Please design the driving member of a centrifugal clutch on a small petrol engine. All lengths run from the engine's flange. The 20 mm crankshaft has a shoulder at 3 mm and ends at 53; its 5 mm key lies from 14 to 46 and stands 2 mm proud, and the end has an M8 thread.

The belt drum idles on two bearings, 30 x 55 x 13, at 24 to 37 and 39 to 52, with a 2 mm spacer between their inner rings; they must stay put endwise. From 58 to 78 three shoes slide out by 1 mm. Each has a 20 mm wide stem that rests at 21 mm radius and a rim that starts at 40 mm radius. Each is kept by an M6 shoulder screw with 11 mm of thread. Speed is 3,600 rpm and the clutch slips at 26 N m. We need 2,000 a year.

Everything here must run true with the crankshaft, so hub, bearing seat and shoe guide are one piece, turned from C45 bar. A 36 mm collar stops the bearings at 52 mm, and a groove for a standard 30 mm circlip holds them at 24.

The guide is a 76 mm disc, which stays 2 mm inside the shoes' rims. Three milled slots, 20.3 mm wide, leave arms that push the stems round with 0.3 mm of play. Their inner corners have a 4 mm radius, for the cutter and against cracks. An M6 hole in each slot's floor runs to the bore and gives the screw its full 11 mm.

At 26 N m the key carries 2,600 N on about 27 x 2 mm, or 48 MPa. The tightest spot is where the keyway passes under the circlip groove: about 1.8 mm of metal remains at its corners, a reason for C45 over mild steel. The hub is blackened.

The part in CadQuery (millimetres):

```python
"""Clutch hub."""

import cadquery as cq

CRANK_D = 20
HUB_FROM, HUB_D, HUB_COLLAR, SPIDER_D, SPIDER_AT, SPIDER_FLAT, HUB_KEY, HUB_KEYWAY = 3, 30, 36, 76, 58, 21, 5, CRANK_D / 2 + 2.3
IDLER_AT = 24
IDLER_W = 13
IDLER_GAP = 2
SHOES = 3
SHOE_W = 20
SHOE_STEM = 20
SHOE_ANGLES = [30 + 360 * k / SHOES for k in range(SHOES)]
HUB_END = SPIDER_AT + SHOE_W
IDLER_END = IDLER_AT + 2 * IDLER_W + IDLER_GAP

HUB_R, CLIP_R, CLIP_W = (HUB_D + 0.01) / 2, 14.3, 1.6  # seat k5; groove for a DIN 471 circlip 30
HUB_OUTSIDE = [(HUB_R - 0.5, HUB_FROM), (HUB_R, HUB_FROM + 0.5), (HUB_R, IDLER_END), (HUB_COLLAR / 2, IDLER_END), (HUB_COLLAR / 2, SPIDER_AT), (SPIDER_D / 2, SPIDER_AT),
               (SPIDER_D / 2, HUB_END)]
SLOT_W, SLOT_R = SHOE_STEM + 0.3, 4

hub = (
    cq.Workplane("XZ")
    .polyline([(CRANK_D / 2, HUB_FROM), *HUB_OUTSIDE, (CRANK_D / 2, HUB_END)])
    .close()
    .revolve(360, (0, 0, 0), (0, 1, 0))
)

groove = (
    cq.Workplane("XY", origin=(0, 0, IDLER_AT - CLIP_W))
    .circle((HUB_D + 1) / 2)
    .circle(CLIP_R)
    .extrude(CLIP_W)
)
hub = hub.cut(groove)

slot = (
    cq.Workplane("XY", origin=(SPIDER_FLAT, 0, SPIDER_AT))
    .box(SPIDER_D / 2, SLOT_W, SHOE_W, centered=(False, True, False))
    .edges("|Z")
    .fillet(SLOT_R)
)
bore = cq.Workplane("YZ", origin=(0, 0, SPIDER_AT + SHOE_W / 2)).circle(6 / 2).extrude(SPIDER_FLAT)
for angle in SHOE_ANGLES:
    hub = hub.cut(slot.rotate((0, 0, 0), (0, 0, 1), angle))
    hub = hub.cut(bore.rotate((0, 0, 0), (0, 0, 1), angle))

keyway = cq.Workplane("XY").box(HUB_KEY, HUB_KEYWAY, HUB_END, centered=(True, False, False))
hub = hub.cut(keyway)

result = hub
```
